- Turns with a robot's neck (±60°) and carries its nodding head (±20°).
- Datum: the neck's axis, at the upper bearing's top face; x toward the robot's left.
- Below: two 6805 bearings (bore 25) with a spacer, down to -21. The drive coupler enters from below: pilot 16, two dogs 7.75 wide, 8 deep. Its M5 bolt rises to +16 and needs a lock nut.
- Round the neck: the bearings' housing, 48 across, up to +1; above it a 78 opening in the chest's cover.
- Nod axis: lateral, 3 behind and 95 up.
- Nod servo: 66 × 30 × 58, long side upright, output toward +x. Its case runs from x = -30 to 22, and from 17 below the nod axis to 49 above. Its tabs bear at x = 8; screws at 18 × 76, 22 below the axis and 54 above.
- Opposite: a 688 bearing (bore 8, 5 wide) from x = -43 outward. It must also take side thrust.
- Unpowered, the head sinks backward and must stop at 23°. Its frame has a cross bar 67 to 89 above the nod axis, with its rear face 20 ahead.
- Three leads of 2.5 mm climb to the head.
- Allow 1.5 kg of head, 80 off the nod axis. Two a year.

The head asks for 1.5 × 9.81 × 0.08 = 1.2 N m, so stiffness and access shape this piece more than strength. One sintered PA12 print joins all its interfaces without stacking tolerances.

A 24.96 mm journal fills both neck bearings and ends 0.2 mm inside the lower ring, so the bolt clamps the rings and not the journal's end. The nut slides into a slot from behind, which keeps it from turning. The slot is 6.6 mm high, so the nut must be a thin M5 lock nut (5 mm); a tall one may measure 6.8 mm and not go in.

Above is a 72 mm disc with two uprights. The left one is an 11 mm wall with a window for the servo, whose case thus stands between the uprights. A notch below the window passes its lead as it goes in. The right one is 9 mm thick and ends in a 7.96 mm journal. A screw and washer on its end hold the 688 both ways.

A lug on top of the servo's wall, tilted by 23°, meets the cross bar squarely when the limp head sinks back. An 11 mm hole between the uprights, toward the rear, carries the leads.

CAD program (CadQuery, mm):

```python
"""Neck yoke, on the robot's axes: z up from the floor, y to the rear. The brief's datum lies at (0, 47, 1540)."""

import math
import cadquery as cq

LEAD_IN = 0.5  # chamfer of seats and spigots
PILOT = {2.9: 2.3, 3.5: 2.8}  # holes that tapping screws cut their thread in
KEEPER_GRIP = 0.2
CLOSE = 0.04  # bearing journals are dressed by hand to so much under their bearing's bore
CLEAR = {5: 5.5}
BEARINGS = {"688": (8, 16, 5, 10.6)}  # bore, outside, width, inner ring
SERVO_W, SERVO_Y, SERVO_H = 30, (-17, 49), 52
SERVO_TAB_Z = (-14, -10)
SERVO_HOLES = [(x, y) for x in (-9, 9) for y in (-22, 54)]
JOURNAL, RACE = 25 - CLOSE, 28.5  # in a 6805, and the shoulder for its inner ring
BEARING_GAP = 7  # between the two 6805
COUPLER_HUB, COUPLER_DOGS, COUPLER_DEPTH = 16, 8, 8  # the coupler's pilot, the width of the slot for its two dogs, and how far they reach into the spigot
COUPLER_NUT = -29.5
NUT_SLOT = 8.1  # holds that nut by its flats
CHEST_SEAM = 47
NECK = (0, CHEST_SEAM, 0)
NECK_BEARINGS = (1519, 1526 + BEARING_GAP)
YOKE_Z = (1543, 1574)
NUT_FLOOR = 27  # so far from the neck's axis the floor of the nut's slot ends square
NOD = (0, 50, 1635)
NOD_BEARING = -43
NOD_SERVO = 22
NOD_RANGE = 20
NECK_PORT = (-17, 21)
NOD_STOP, NOD_LUG = NOD_RANGE + 3, (11, (52, 79))  # the limp head sinks back so far, onto a lug of the yoke: its thickness, and its foot and tip from the axis
MASK_BACK = 24
HEAD_RING = (MASK_BACK, MASK_BACK + 6)


def block(x, y, z):
    """A block between limits."""
    (x0, x1), (y0, y1), (z0, z1) = x, y, z
    return cq.Workplane("XY", origin=(x0, y0, z0)).box(x1 - x0, y1 - y0, z1 - z0, centered=False)


def span(width, middle=0):
    return middle - width / 2, middle + width / 2


def slab(corners, limits):
    """Corners (y, z) extruded along X, between limits."""
    low, high = limits
    return cq.Workplane("YZ", origin=(low, 0, 0)).polyline(corners).close().extrude(high - low)


def neck_round(d, low, high, at=(0, 0)):
    """A round along the neck's axis, or beside it."""
    return cq.Workplane("XY", origin=(0, CHEST_SEAM, low)).center(*at).circle(d / 2).extrude(high - low)


def nod_round(d, a, b):
    """A round on the nod's axis, from x = a to x = b."""
    return cq.Workplane("YZ", origin=(a, NOD[1], NOD[2])).circle(d / 2).extrude(b - a)


def coupled_spigot():
    """The journal of a pair of 6805, with the socket of its coupler. It ends inside the outer bearing's ring."""
    tip = NECK_BEARINGS[0] + KEEPER_GRIP
    floor = NECK_BEARINGS[0] + COUPLER_DEPTH + 0.5
    return (
        neck_round(JOURNAL, tip, NECK_BEARINGS[1] + 7)
        .cut(neck_round(COUPLER_HUB, tip, floor))
        .faces("<Z").edges().chamfer(LEAD_IN)
    )


_, nod_y, nod_z = NOD
wall = (NOD_SERVO + SERVO_TAB_Z[0] - 11, NOD_SERVO + SERVO_TAB_Z[0])

# the yoke's foot
body = (
    cq.Workplane("XZ", origin=NECK)
    .polyline([(0, YOKE_Z[0]), (20, YOKE_Z[0]), (36, YOKE_Z[0] + 8), (36, YOKE_Z[1] - 2), (34, YOKE_Z[1]), (0, YOKE_Z[1])])
    .close()
    .revolve(360, (0, 0, 0), (0, 1, 0))
    .union(neck_round(RACE, NECK_BEARINGS[1] + 7, YOKE_Z[0]))
    .union(coupled_spigot())
)

# the servo's wall
body = body.union(slab([
    (nod_y - 4, YOKE_Z[1]), (nod_y + 21, YOKE_Z[1]), (nod_y + 21, nod_z + 61),
    (nod_y - 19, nod_z + 61), (nod_y - 19, nod_z - 20), (nod_y - 4, nod_z - 38),
], wall))
body = body.union(
    block((wall[0], 26), (nod_y - 2, nod_y + 17), (YOKE_Z[1], nod_z - 38)).edges("|Z").fillet(3)
)
lug_y = HEAD_RING[1] - nod_y
lug = (
    block(wall, (lug_y, lug_y + NOD_LUG[0]), NOD_LUG[1])
    .edges("|X").fillet(2)
    .rotate((0, 0, 0), (1, 0, 0), -NOD_STOP)
    .translate(NOD)
)
body = body.union(lug)  # meets the bar between the eyes

# the bearing's arm
arm = slab([
    (nod_y - 4, YOKE_Z[1]), (nod_y + 14, YOKE_Z[1]), (nod_y + 11, nod_z + 11),
    (nod_y - 11, nod_z + 11), (nod_y - 11, nod_z - 10), (nod_y - 4, nod_z - 26),
], (-41, -32)).edges("|X and >Z").fillet(10)
bore, _, width, _ = BEARINGS["688"]
journal = (
    nod_round(bore - CLOSE, NOD_BEARING - width + KEEPER_GRIP, NOD_BEARING)
    .faces("<X").edges().chamfer(LEAD_IN)
)
body = (
    body.union(arm)
    .union(block((-41, wall[0]), (nod_y - 4, nod_y + 11), (YOKE_Z[1], YOKE_Z[1] + 8)))
    .union(nod_round(10.5, NOD_BEARING, -41))
    .union(journal)
    .cut(nod_round(PILOT[3.5], NOD_BEARING - width, NOD_BEARING - width + 13.5))
)

# the servo's opening and screws
servo_x = (NOD_SERVO - SERVO_H, NOD_SERVO)
body = body.cut(block(servo_x, span(SERVO_W + 0.6, nod_y), (nod_z + SERVO_Y[0] - 0.3, nod_z + SERVO_Y[1] + 0.3)))
body = body.cut(block(servo_x, span(8, nod_y), (nod_z + SERVO_Y[0] - 5, nod_z + SERVO_Y[0])))  # the servo's lead passes here as it goes in
body = body.cut(
    cq.Workplane("YZ", origin=(wall[0] - 1, nod_y, nod_z))
    .pushPoints(SERVO_HOLES)
    .circle(PILOT[2.9] / 2)
    .extrude(wall[1] - wall[0] + 1)
)

# the coupler's dogs and screw, and a slot for the nut, open to +y
face = NECK_BEARINGS[0]
nut_z = face - COUPLER_NUT
half = NUT_SLOT / 2
flat_end = -half * math.tan(math.radians(30))
nut_slot = (
    cq.Workplane("XY", origin=(0, CHEST_SEAM, nut_z))
    .polyline([(half, 40), (-half, 40), (-half, flat_end), (0, -half / math.cos(math.radians(30))), (half, flat_end)])
    .close()
    .extrude(6.6)
)
body = (
    body.cut(block(span(COUPLER_DOGS), span(RACE, CHEST_SEAM), (face, face + COUPLER_DEPTH + 0.5)))
    .cut(neck_round(CLEAR[5], face, nut_z + 9.5))
    .cut(nut_slot)
    .cut(block(span(NUT_SLOT), (CHEST_SEAM + NUT_FLOOR, CHEST_SEAM + 40), (face, nut_z)))
)

body = body.cut(neck_round(11, YOKE_Z[0], YOKE_Z[1], NECK_PORT))  # for the head's leads

result = body
```
